Design the body of a robot vacuum's drive arm: gearbox, motor mount and swing arm. Zero is the wheel's axis at the tyre's face; x toward the motor, y up, z away from the tyre.

- Axle bush: 12 × 6, z -3.2 to 2.8, on an 8 mm axle.
- Gear pins, tops at z 17.6: 3 × 19.8 at (14.5, 7.1), gear resting at z 2.9; 2 × 15.8 at (29.2, 0.3) and (43.4, 3.1), gears at 4.5.
- Gears, across the tips: 24.4 on the axle, 25.5 on the 3 mm pin, then 20.6 and 18.2 on the 2 mm pins.
- Motor: 27.7 across, face at z 0.8, at (53.7, -1.9); 10 mm boss, two M2.5 holes 16 apart on a line 78 degrees above x.
- Cover: meets at z 12.5; 2.3 × 8 screws at (-5.7, -15.4), (18, -11.2), (32, 14.9), (-7.2, 14.3), (45.9, -11.6), (63, 4.7).
- Pivot pin: 3 mm at (59.5, -20.7), between cheeks at z -13.25 and 12.75. The stop's face lies 25 degrees above x from there.
- Spring: 14 N toward -x at (64.6, 20.3, 10.5).
- Hub: rim 51 inside, open at z 0, with a boss in its middle up to z -4.9. The tyre is 70 across.

A knock puts 380 N on the stop. Hair is everywhere; 200,000 a year.

All shafts and the pivot run along z, so one straight pull can form nearly everything. That suits an ABS moulding with 1.6 mm walls at the joint and a 1.7 mm floor.

The motor slides into a sleeve 13.8 mm long, and a 10.15 mm hole centres its boss. Its screws go in from the gear side. The seats for pins and bush are parallel for up to 3 mm where they grip; the two deeper ones, for the bush and the 3 mm pin, are drafted above that. The bush's seat hangs below the floor, close to the wheel's load.

The pivot eye is 25.5 mm long. Draft would leave its bore loose at the ends, so it is moulded small and drilled through at 3.1 mm. On a 3 mm pin the arm then rocks only 0.2 degrees each way. A heel runs along the eye to meet the stop, with a strut up to the motor end.

A disc with a skirt, 48.4 mm across, reaches 3 mm into the hub's rim against hair. The spring's hook has an upturned tip.

The model, in CadQuery:

```python
"""Left housing."""

from math import acos, atan2, cos, degrees, hypot, radians, sin, tan
import cadquery as cq


def polar(radius, angle, start=(0, 0)):
    return start[0] + radius * cos(radians(angle)), start[1] + radius * sin(radians(angle))


def heading(a, b):
    return degrees(atan2(b[1] - a[1], b[0] - a[0]))


def lean(height, angle=1):
    """How far a drafted wall moves over its height."""
    return height * tan(radians(angle))


DRAFT = 1
FINE_DRAFT = 0.6  # bores
LEAD_IN = 0.3
CORNER = 0.5  # inside corners of mouldings
SEAT_GRIP = 3  # the length of a moulded press seat that has no draft
CENTRES, BEARINGS = [16.1, 16.2, 14.5, 11.4], [26, -24.5, 11, -26]  # from each shaft to the next, starting at the axle
SHAFTS = [(0, 0)]
for distance, bearing in zip(CENTRES, BEARINGS):
    SHAFTS.append(polar(distance, bearing, SHAFTS[-1]))
AXLE, GEAR_C, GEAR_B, GEAR_A, MOTOR = SHAFTS
GEAR_SEAT, C_SEAT = 4.5, 2.9  # the tops of the pin bosses of A and B, and of C, where these gears rest
OUTPUT_LEVELS = (2.8, 3.1, 10)  # the gear on the axle: hub from, teeth from, teeth to
PIN_D, PIN_L = 2, 15.8  # ISO 3096 needle roller, gears A and B
BIG_PIN_D, BIG_PIN_L = 3, 19.8  # ISO 3096 needle roller, gear C
PIN_TOP = 17.6
PIN_GRIP = 0.03
PIN_BOSS_WALL = 1.5
GEAR_PINS = [(GEAR_A, PIN_D, PIN_L, GEAR_SEAT), (GEAR_B, PIN_D, PIN_L, GEAR_SEAT), (GEAR_C, BIG_PIN_D, BIG_PIN_L, C_SEAT)]
BUSH_D, BUSH_L, BUSH_GRIP = 12, 6, 0.08
BUSH_Z = OUTPUT_LEVELS[0] - BUSH_L
UNDERSIDE, FLOOR, SEAM = 0.8, 2.5, 12.5
WALL = 1.6
AXLE_LOBE, C_LOBE, B_LOBE, A_LOBE, MOTOR_LOBE, SCREW_LOBE = 15.3, 14.9, 13.6, 11.3, 15.8, 3.3
MOTOR_END_R = MOTOR_LOBE + lean(SEAM - UNDERSIDE)  # at the parting, where the motor end is widest
SCREWS = [(-5.7, -15.4), (18, -11.2), (32, 14.9), (-7.2, 14.3), (45.9, -11.6), (63, 4.7)]  # four in ears, two inside the motor end
OUTLINE = [  # centre, radius, and the radius of the hollow that leads to the next
    (AXLE, AXLE_LOBE, 1.5), (SCREWS[0], SCREW_LOBE, 1.5), (AXLE, AXLE_LOBE, 2), (SCREWS[1], SCREW_LOBE, 1),
    (GEAR_B, B_LOBE, 3.5), (MOTOR, MOTOR_LOBE, 3), (GEAR_A, A_LOBE, 2.5), (SCREWS[2], SCREW_LOBE, 1.2),
    (GEAR_C, C_LOBE, 2.5), (AXLE, AXLE_LOBE, 1.5), (SCREWS[3], SCREW_LOBE, 1.5)]
GEAR_ROOM = [(AXLE, AXLE_LOBE - WALL, 11), (GEAR_B, B_LOBE - WALL, 5), (MOTOR, MOTOR_LOBE - WALL, 3 + WALL),
             (GEAR_A, A_LOBE - WALL, 15), (GEAR_C, C_LOBE - WALL, 4)]
GUARD_R = 24.2
SKIRT_Z, SKIRT_WALL = -3, 1.3
EJECTOR_R, EJECTOR_ANGLES, EJECTOR_D, EJECTOR_DEPTH = 20, (90, 184, 300), 4, 0.15
SLEEVE_Z = -13
BUSH_LIP, BUSH_LIP_D = 1.1, 8.8
SCREW_PILOT = 1.9
PILOT_DEPTH = 8
SCREW_BOSS_D = 5
HOOK_POST, HOOK_POST_R = (64.6, 20.3), 2.4
HOOK_ARM = [(54.5, 11), (66.6, 6)]  # where the arm's flanks leave the motor end
HOOK_POCKET = [(59.2, 14.9), (65.1, 11.2), (65.2, 17.2), (61.8, 18.6)]
HOOK_FINGER = [(64.6, 18.6), (70.6, 19.2), (72.2, 20.6), (72.2, 23.6), (70.5, 23.6), (70.2, 21.9), (64.6, 22)]
HOOK_Z = (6.5, 10.5, 13)  # arm from, finger from, finger to
HOOK_POCKET_DEPTH, HOOK_PAD = 2.4, 0.45
HOOK_EJECTOR, HOOK_EJECTOR_D = (63.1, 15.3), 3
PIVOT = (59.5, -20.7)
EYE_R = 3.4
EYE_BORE, EYE_PILOT = 3.1, 2.9  # drilled straight through the moulded pilot, so that the arm runs square on its pin
HEEL_ANGLE, HEEL_FACE = 25, (6.6, 8.9)  # the upper stop: a face in line with the pivot, between these radii
HEEL_BACK = [(67.2, -15.3), (64.3, -12.5)]  # a strut from the heel's tip into the motor end
EYE_FLANKS, EYE_WEB = (225, -35), 8.5  # where the rear web and the heel leave the eye, and the web's length
EYE_CORES, EYE_CORE_D = [(56, -18.9), (62.6, -17.2)], 2.2
MOTOR_D = 27.7
MOTOR_BOSS_D = 10
MOTOR_HOLES = 16
MOTOR_SCREW_D = 2.5
MOTOR_PLAY = 0.15
MOTOR_SCREW_SEAT, MOTOR_SCREW_RECESS = 2.2, 5.6  # leaves 2.6 of thread in the motor
LEAD_ANGLE = -12  # square to the line of the motor's screws
MOTOR_ANGLE = LEAD_ANGLE + 90
MOTOR_SCREWS = [polar(side * MOTOR_HOLES / 2, MOTOR_ANGLE, MOTOR) for side in (1, -1)]


def lobed(lobes, grow=0):
    """An outline of round lobes, taken anticlockwise, and the hollows between them."""
    leave, arrive = [], []
    for (a, ra, blend), (b, rb, _) in zip(lobes, lobes[1:] + lobes[:1]):
        span = hypot(b[0] - a[0], b[1] - a[1])
        out = heading(a, b) - degrees(acos((span ** 2 + (ra + blend) ** 2 - (rb + blend) ** 2) / (2 * span * (ra + blend))))
        leave.append(out)
        arrive.append(heading(b, polar(ra + blend, out, a)))
    path = cq.Workplane("XY").moveTo(*polar(lobes[0][1] + grow, arrive[-1], lobes[0][0]))
    for k, (centre, radius, hollow) in enumerate(lobes):
        after, start = lobes[(k + 1) % len(lobes)], arrive[k - 1]
        middle = start + (leave[k] - start) % 360 / 2
        path = path.threePointArc(polar(radius + grow, middle, centre), polar(radius + grow, leave[k], centre))
        path = path.radiusArc(polar(after[1] + grow, arrive[k], after[0]), hollow - grow)
    return path.close().val()


def flank(a, b, grow):
    """The side from a to b of an anticlockwise outline, moved out by grow: a point on it and its heading."""
    return polar(grow, heading(a, b) - 90, a), heading(a, b)


def corner(before, after, radius, grow):
    """Where two sides meet: one point if sharp, else the start, middle and end of the round."""
    (a, way_in), (b, way_out) = before, after
    turn = (way_out - way_in + 180) % 360 - 180
    along = (b[0] - a[0]) * sin(radians(way_out)) - (b[1] - a[1]) * cos(radians(way_out))
    tip = polar(along / sin(radians(turn)), way_in, a)
    if not radius:
        return [tip]
    side = 1 if turn > 0 else -1
    radius += side * grow
    reach = radius * tan(radians(abs(turn) / 2))
    middle = polar(side * radius * (1 / cos(radians(turn / 2)) - 1), way_in + turn / 2 + 90, tip)
    return [polar(-reach, way_in, tip), middle, polar(reach, way_out, tip)]


def through(path, corners):
    """The path, led on through the corners."""
    for start, *bend in corners:
        path = path.lineTo(*start)
        if bend:
            path = path.threePointArc(*bend)
    return path


def polygon(points, radius, grow=0):
    """An anticlockwise polygon with rounded corners."""
    sides = [flank(a, b, grow) for a, b in zip(points, points[1:] + points[:1])]
    corners = [corner(a, b, radius, grow) for a, b in zip(sides, sides[1:] + sides[:1])]
    return through(cq.Workplane("XY").moveTo(*corners[-1][-1]), corners).close().val()


def round_ended(centre, radius, leave, arrive, points, radii, grow=0):
    """An outline that leaves a round end at one angle, passes the points and arrives back at another angle."""
    points = [polar(radius, leave, centre), *points, polar(radius, arrive, centre)]
    sides = [flank(a, b, grow) for a, b in zip(points, points[1:])]
    start, finish = polar(radius + grow, leave, centre), polar(radius + grow, arrive, centre)
    sides[0], sides[-1] = (start, sides[0][1]), (finish, sides[-1][1])
    corners = [corner(a, b, r, grow) for a, b, r in zip(sides, sides[1:], radii)]
    crown = polar(radius + grow, arrive + (leave - arrive) % 360 / 2, centre)
    path = through(cq.Workplane("XY").moveTo(*start), [*corners, [finish]])
    return path.threePointArc(crown, start).close().val()


def drafted(outline, start, end):
    """The outline at height start, drawn to height end; it narrows by the draft on its way."""
    foot, head = outline(0), outline(-lean(abs(end - start), DRAFT))
    return cq.Solid.makeLoft([foot.moved(cq.Location((0, 0, start))), head.moved(cq.Location((0, 0, end)))], True)


def post(at, diameter, start, end, draft=DRAFT):
    """A round boss or core pin of that diameter at height start; it narrows by the draft toward end."""
    height = abs(end - start)
    foot, way = cq.Vector(*at, start), cq.Vector(0, 0, 1 if end > start else -1)
    if not draft:
        return cq.Solid.makeCylinder(diameter / 2, height, foot, way)
    return cq.Solid.makeCone(diameter / 2, diameter / 2 - lean(height, draft), height, foot, way)


def mouth(at, diameter, z, way):
    """The lead-in of a hole that starts at height z and runs that way."""
    return post(at, diameter + 2 * LEAD_IN, z, z + way * 1.5 * LEAD_IN, 45)


def seat(at, diameter, floor, top):
    """A press seat, open at the top: parallel where it grips, drafted above that, with a lead-in."""
    grip = min(floor + SEAT_GRIP, top)
    relief = [post(at, diameter, grip, top, -FINE_DRAFT)] if top > grip else []
    return [mouth(at, diameter + 2 * lean(top - grip, FINE_DRAFT), top, -1), *relief, post(at, diameter, floor, grip, 0)]


def hook_arm(grow=0):
    return round_ended(HOOK_POST, HOOK_POST_R, 143, -2, HOOK_ARM, (0, 0), grow)


def eye_outline(grow=0):
    """The eye, the web that braces it from behind, and the heel in front; all three run into the motor end."""
    rear, front = EYE_FLANKS
    heel = [polar(radius, HEEL_ANGLE, PIVOT) for radius in HEEL_FACE]
    web = polar(EYE_WEB, rear - 90, polar(EYE_R, rear, PIVOT))
    return round_ended(PIVOT, EYE_R, front, rear, [*heel, *HEEL_BACK, web], (0, 0.4, 0.4, 0, 0), grow)


arm_from, finger_from, finger_to = HOOK_Z
housing = cq.Workplane(obj=drafted(lambda grow: lobed(OUTLINE, MOTOR_END_R - MOTOR_LOBE + grow), UNDERSIDE, SEAM))

# guard disc, with the skirt that reaches into the hub
guard = cq.Workplane(obj=post(AXLE, 2 * GUARD_R, UNDERSIDE, FLOOR)).faces(">Z").edges().fillet(CORNER)
housing = (
    housing.union(guard)
    .faces("|Z").filter(lambda face: abs(face.Center().z - FLOOR) < 0.01)
    .edges().filter(lambda edge: hypot(*edge.positionAt(0.5).toTuple()[:2]) < GUARD_R - CORNER - 0.05)
    .fillet(CORNER)
)
slope = lean(UNDERSIDE - SKIRT_Z)
skirt = (
    cq.Workplane("XZ")
    .polyline([(GUARD_R - SKIRT_WALL, UNDERSIDE), (GUARD_R, UNDERSIDE),
               (GUARD_R - slope, SKIRT_Z), (GUARD_R - SKIRT_WALL + slope, SKIRT_Z)])
    .close()
    .revolve(360, (0, 0), (0, 1))
)
housing = housing.union(skirt)
for angle in EJECTOR_ANGLES:
    housing = housing.cut(post(polar(EJECTOR_R, angle), EJECTOR_D, FLOOR, FLOOR - EJECTOR_DEPTH))

# motor sleeve
housing = housing.union(post(MOTOR, 2 * MOTOR_END_R, UNDERSIDE, SLEEVE_Z))

# pivot eye and its heel
for end in (SEAM, SLEEVE_Z):
    housing = housing.union(drafted(eye_outline, UNDERSIDE, end))
for at in EYE_CORES:
    for face, floor in ((SEAM, FLOOR), (SLEEVE_Z, UNDERSIDE - 0.5)):
        housing = housing.cut(post(at, EYE_CORE_D, face, floor, FINE_DRAFT))
for face, way in ((SEAM, -1), (SLEEVE_Z, 1)):
    housing = housing.cut(post(PIVOT, EYE_PILOT, face, UNDERSIDE, FINE_DRAFT)).cut(mouth(PIVOT, EYE_BORE, face, way))

# spring hook; the pad under its arm leans the other way, for the mould's lower half
pad = (
    cq.Workplane(obj=post(MOTOR, 2 * (MOTOR_END_R + HOOK_PAD), arm_from, UNDERSIDE))
    .intersect(drafted(hook_arm, arm_from, UNDERSIDE))
)
pocket_floor = finger_from - HOOK_POCKET_DEPTH
housing = (
    housing.union(drafted(hook_arm, arm_from, finger_from))
    .union(pad)
    .cut(drafted(lambda grow: polygon(HOOK_POCKET, 0.4, grow), finger_from, pocket_floor))
    .cut(post(HOOK_EJECTOR, HOOK_EJECTOR_D, pocket_floor, pocket_floor - EJECTOR_DEPTH))
    .union(post(HOOK_POST, 2 * (HOOK_POST_R - 0.1), finger_from, finger_to))
    .union(drafted(lambda grow: polygon(HOOK_FINGER, 0.7, grow), finger_from, finger_to))
    .faces(">Z").edges().chamfer(0.4)
)
# the hook's post is cored out from below
housing = housing.cut(post(HOOK_POST, HOOK_POST_R, arm_from, finger_from + 0.8))

# gear room and motor seat
gear_room = (
    cq.Workplane(obj=drafted(lambda grow: lobed(GEAR_ROOM, grow), SEAM, FLOOR))
    .faces("<Z").edges().fillet(CORNER)
)
sleeve_bore = MOTOR_D + 0.2 + 2 * lean(UNDERSIDE - SLEEVE_Z, FINE_DRAFT)
screw_recess = (
    cq.Workplane("XY", origin=(*MOTOR, MOTOR_SCREW_SEAT))
    .slot2D(MOTOR_HOLES + MOTOR_SCREW_RECESS, MOTOR_SCREW_RECESS, MOTOR_ANGLE)
    .extrude(FLOOR - MOTOR_SCREW_SEAT)
)
housing = (
    housing.cut(gear_room)
    .cut(post(MOTOR, sleeve_bore, SLEEVE_Z, UNDERSIDE, FINE_DRAFT))
    .cut(mouth(MOTOR, sleeve_bore, SLEEVE_Z, 1))
    .cut(post(MOTOR, MOTOR_BOSS_D + MOTOR_PLAY, UNDERSIDE, FLOOR, 0))
    .cut(mouth(MOTOR, MOTOR_BOSS_D + MOTOR_PLAY, UNDERSIDE, 1))
    .cut(screw_recess)
)
for at in MOTOR_SCREWS:
    housing = housing.cut(post(at, MOTOR_SCREW_D + 0.3, UNDERSIDE, FLOOR, 0))

# screw bosses inside the motor end, each tied to the wall
for at in SCREWS[4:]:
    reach = MOTOR_LOBE - WALL / 2 - hypot(at[0] - MOTOR[0], at[1] - MOTOR[1])
    tie = (
        cq.Workplane(cq.Plane((*at, FLOOR), (*polar(1, heading(MOTOR, at)), 0), (0, 0, 1)))
        .center(reach / 2, 0)
        .rect(reach, SCREW_BOSS_D - 0.6)
        .extrude(SEAM - FLOOR, taper=DRAFT)
    )
    housing = housing.union(post(at, SCREW_BOSS_D + 2 * lean(SEAM - FLOOR), FLOOR, SEAM)).union(tie)
for at in SCREWS:
    housing = housing.cut(post(at, SCREW_PILOT, SEAM, SEAM - PILOT_DEPTH, FINE_DRAFT)).cut(mouth(at, SCREW_PILOT, SEAM, -1))

# seat of the axle's bush
housing = housing.union(post(AXLE, BUSH_D + 2 * (WALL + 0.1), UNDERSIDE, BUSH_Z - BUSH_LIP))
for tool in [*seat(AXLE, BUSH_D - BUSH_GRIP, BUSH_Z, FLOOR), post(AXLE, BUSH_LIP_D, BUSH_Z, BUSH_Z - BUSH_LIP, 0)]:
    housing = housing.cut(tool)

# seats of the gear pins
for at, pin, length, top in GEAR_PINS:
    foot = PIN_TOP - length
    housing = housing.union(post(at, pin + 2 * PIN_BOSS_WALL, FLOOR, top))
    if foot < UNDERSIDE:
        housing = housing.union(post(at, pin + 2 * PIN_BOSS_WALL, UNDERSIDE, foot - 1.2))
    for tool in seat(at, pin - PIN_GRIP, foot, top):
        housing = housing.cut(tool)

result = housing.cut(post(PIVOT, EYE_BORE, SLEEVE_Z, SEAM, 0))
```
